The owner of a robot vacuum changes its 205 g battery pack through a 42 × 77 mm opening in the underside, and this part closes the opening and carries the pack. Take the opening's rear left corner as datum, u across and v forward, heights up from the flat outer face: the floor is 2 mm thick, the pack's underside lies at 4.4 mm, a boss for a 2.9 mm screw (head 5.5 × 2.4 mm) ends at 4 mm height at u -5, v 38, where the opening runs out round it in a bay 10 mm wide with a round end at u -10, and the far edge at u 42 has a slot above the floor, free from v 15.5 to 29.5. Towards the front the outer face rises as an 8° cone of 139 mm radius about u -26.5, v -62.5; the door should come off with one screwdriver, shrug off sills and damp floors, and be made 60,000 times a year.

One screw is enough if the opposite edge hooks in. A tongue 13 mm wide and 1.5 mm thick reaches 2 mm past the opening's edge into the slot, and an ear on the other side takes the screw. The pack weighs only 2 N, so a 2 mm plate in moulded ABS carries it.

The plate keeps 0.25 mm of gap all round. It follows the cone at the front, so no step is left to catch on a sill. Three ribs, 1.2 mm thick, rise to 4.4 mm and hold the pack clear of the plate.

At the screw a round pad rises to the boss at 4 mm. The head sits in a 6 mm recess with 1.5 mm of plastic above it, and stays 0.1 mm inside the outer face. The mould's gate goes on the tongue's free tip, where its mark touches nothing.

CAD program (build123d, mm):

```python
"""Battery door, drawn where it sits in the robot: x = u + 26.5, y = v + 22.5, and z = height + 10."""

import functools
import math
from build123d import *

WALL = 2
DRAFT = 0.6
CLEAR = 3.2
PAN_Z = 10
RAMP_Y, RAMP_R, RAMP = -40, 139, 8  # the underside rises to the nose as a cone
BULGE, BULGE_R = (-10, 48.7), 44  # its axis in (y, z)
DOOR_X, DOOR_Y, DOOR_SCREW, DOOR_TONGUE = (26.5, 68.5), (22.5, 99.5), (21.5, 60.5), (38, 52)
DOOR_HEAD_Z = 12.5
DOOR_CUP_Z = 14
PACK_Z = 14.4
BRUSH = (107, 88)
DISH_Z = 16
WELL_X = (100, 137.5)
GUARD_X = (-94.5, 83)


def polar(r, angle, centre=(0, 0)):
    return centre[0] + r * math.cos(math.radians(angle)), centre[1] + r * math.sin(math.radians(angle))


ALONG_X = Plane((0, 0, 0), x_dir=(0, 1, 0), z_dir=(1, 0, 0))  # sketches in (y, z)


def outline(points, r=0):
    face = Face(Wire.make_polygon(points))
    return face.fillet_2d(r, face.vertices()) if r else face


def rectangle(x0, x1, y0, y1, r=0):
    x0, x1, y0, y1 = *sorted((x0, x1)), *sorted((y0, y1))
    return outline([(x0, y0), (x1, y0), (x1, y1), (x0, y1)], r)


def circle(x, y, d):
    return Face(Wire.make_circle(d / 2, Plane((x, y, 0))))


def hull(*circles):
    """The outline that a string takes round circles (x, y, r), given anticlockwise."""
    pairs = list(zip(circles, circles[1:] + circles[:1]))
    ways = [math.degrees(math.atan2(b[1] - a[1], b[0] - a[0]) - math.acos((a[2] - b[2]) / math.dist(a[:2], b[:2]))) for a, b in pairs]
    edges = []
    for (a, b), before, way in zip(pairs, ways[-1:] + ways, ways):
        edges.append(Edge.make_three_point_arc(*(polar(a[2], before + (way - before) % 360 * k / 2, a) for k in range(3))))
        edges.append(Edge.make_line(polar(a[2], way, a), polar(b[2], way, b)))
    return Face(Wire(edges))


def oblong(x, y, wide, high):
    r = min(wide, high) / 2
    return hull((x - wide / 2 + r, y - high / 2 + r, r), (x + wide / 2 - r, y + high / 2 - r, r))


def prism(face, z0, z1, draft=DRAFT):
    """The outline at z0, drawn to z1 and narrowing by the draft on its way."""
    solid = Solid.extrude(Pos(0, 0, z0) * face.face(), (0, 0, z1 - z0))
    sides = [f for f in solid.faces() if abs(f.normal_at().Z) < 0.01]
    return solid.draft(sides, Plane((0, 0, z0), z_dir=(0, 0, z1 - z0)), draft) if draft else solid


def block(x0, x1, y0, y1, z0, z1, draft=DRAFT, r=0):
    return prism(rectangle(x0, x1, y0, y1, r), z0, z1, draft)


def box(x0, x1, y0, y1, z0, z1, r=0):
    return block(x0, x1, y0, y1, z0, z1, 0, r)


def post(x, y, d, z0, z1, draft=DRAFT):
    return prism(circle(x, y, d), z0, z1, draft)


def pin(x, y, d, z0, z1):
    return post(x, y, d, z0, z1, 0)


def rod(y, z, d, x0, x1):
    return ALONG_X * pin(y, z, d, x0, x1)


def turned(points, x=0, y=0):
    """A profile of (r, z) points, revolved about the upright through x, y."""
    return Pos(x, y) * Solid.revolve(Plane.XZ * outline(points), 360, Axis.Z).rotate(Axis.Z, -90)


def nose_ramp(inset):
    z = PAN_Z + inset
    return turned([(0, z), (RAMP_R, z), (RAMP_R + 100, z + 100 * math.tan(math.radians(RAMP))), (RAMP_R + 100, 130), (0, 130)], 0, RAMP_Y)


def bulge(inset):
    """A swelling of the underside to the right of the door, which it doesn't reach."""
    return rod(*BULGE, 2 * (BULGE_R - inset), GUARD_X[1] - 1, WELL_X[0] - inset + 0.5)


@functools.cache
def pan(inset):
    """All that lies above the underside, raised by inset."""
    z = PAN_Z + inset
    hem = turned([(0, z - 8), (128, z - 8), (194, z + 16), (194, 120), (0, 120)])
    dish = turned([(0, z - 3), (46, z - 3), (25, DISH_Z + inset), (0, DISH_Z + inset)], *BRUSH)
    return ((nose_ramp(inset) & hem) - dish + bulge(inset)).solid()


def door_outline(gap):
    plate = rectangle(DOOR_X[0] + gap, DOOR_X[1] - gap, DOOR_Y[0] + gap, DOOR_Y[1] - gap, 2)
    return plate + oblong(DOOR_SCREW[0] + 3, DOOR_SCREW[1], 16 - 2 * gap, 10 - 2 * gap)


with BuildPart() as door:
    add(prism(door_outline(0.25), 5, 20, 0) & pan(0))
    add(pan(WALL), mode=Mode.SUBTRACT)
    x, (y0, y1) = DOOR_X[1], DOOR_TONGUE
    add([box(x - 3, x - 0.25, y0 + 0.5, y1 - 0.5, 11, 13.6), box(x - 3, x + 2, y0 + 0.5, y1 - 0.5, PAN_Z + WALL + 0.1, 13.6)])  # tongue
    add([box(DOOR_X[0] + 4, DOOR_X[1] - 5, y - 0.6, y + 0.6, 11, PACK_Z) for y in (34, 58, 80)])  # ribs under the pack
    add(pin(*DOOR_SCREW, 8.6, PAN_Z + 1, DOOR_CUP_Z))
    add([pin(*DOOR_SCREW, CLEAR, 5, 20), pin(*DOOR_SCREW, 6, 5, DOOR_HEAD_Z)], mode=Mode.SUBTRACT)

result = door.part
```
